- Holds a small sensor post out from the side of a pallet inverter's tilting cradle, so that a photocell can look across the load's lane.
- On one side is the flat outer face of a vertical cradle post. On the other is the sensor post, 60 mm square and 340 mm tall, whose near face stands 155 mm away.
- The two must be joined at the sensor post's lowest 60 mm.
- Sensor post, photocell and a short side arm weigh about 4 kg together.
- Allow for a knock of 500 N at the sensor post's top, 310 mm above the joint's middle, in any horizontal direction.
- The assembly swings through 180° with each load and must keep the photocell's aim.
- Indoors, dusty. One per machine, 12 a year.

This is a short cantilever that has to resist bending and twist equally, because the knock can come from any side. A square tube does both. I take S355, 60 x 60 x 3 mm, sawn square to 155 mm and welded at both ends.

The 60 mm width matches the sensor post, so their faces are flush and the joint fills exactly the lowest 60 mm.

The knock gives 500 N x 0.31 m = 155 N m. On a section modulus of 11.7 cm³ this is 13 MPa if the knock comes along the tube. From the side it is worse: the same 155 N m then twists the tube, for 9 MPa of shear, and 500 N x 0.185 m = 93 N m bends it at the cradle, for 8 MPa. Together that is equivalent to 17 MPa, against a yield strength of 355 MPa, so the aim does not depend on strength. The 4 kg of equipment hardly counts.

There are no holes or brackets: the photocell is carried by the post, and this piece only sets its distance from the cradle.

The model, in build123d:

```python
"""Bracket stub."""

from build123d import *

SIDES = (-1, 1)
PLATE_X = 1075
SIDE_BRACKET = (60, 60, 3)
SIDE_BRACKET_X = 1260
BRACKET_STUB_L = SIDE_BRACKET_X - SIDE_BRACKET[0] / 2 - PLATE_X
section = SIDE_BRACKET
length = BRACKET_STUB_L
mitred = (0, 0)

width, height, wall = section
with BuildPart() as part:
    with BuildSketch(Plane.YZ):
        RectangleRounded(width, height, 2 * wall)
        RectangleRounded(width - 2 * wall, height - 2 * wall, wall, mode=Mode.SUBTRACT)
    extrude(amount=length / 2 + width * any(mitred), both=True)
    for end, slope in zip(SIDES, mitred) if any(mitred) else ():
        split(bisect_by=Plane((end * length / 2, 0, 0), z_dir=(-end, end * slope, 0)))

result = part.part
```
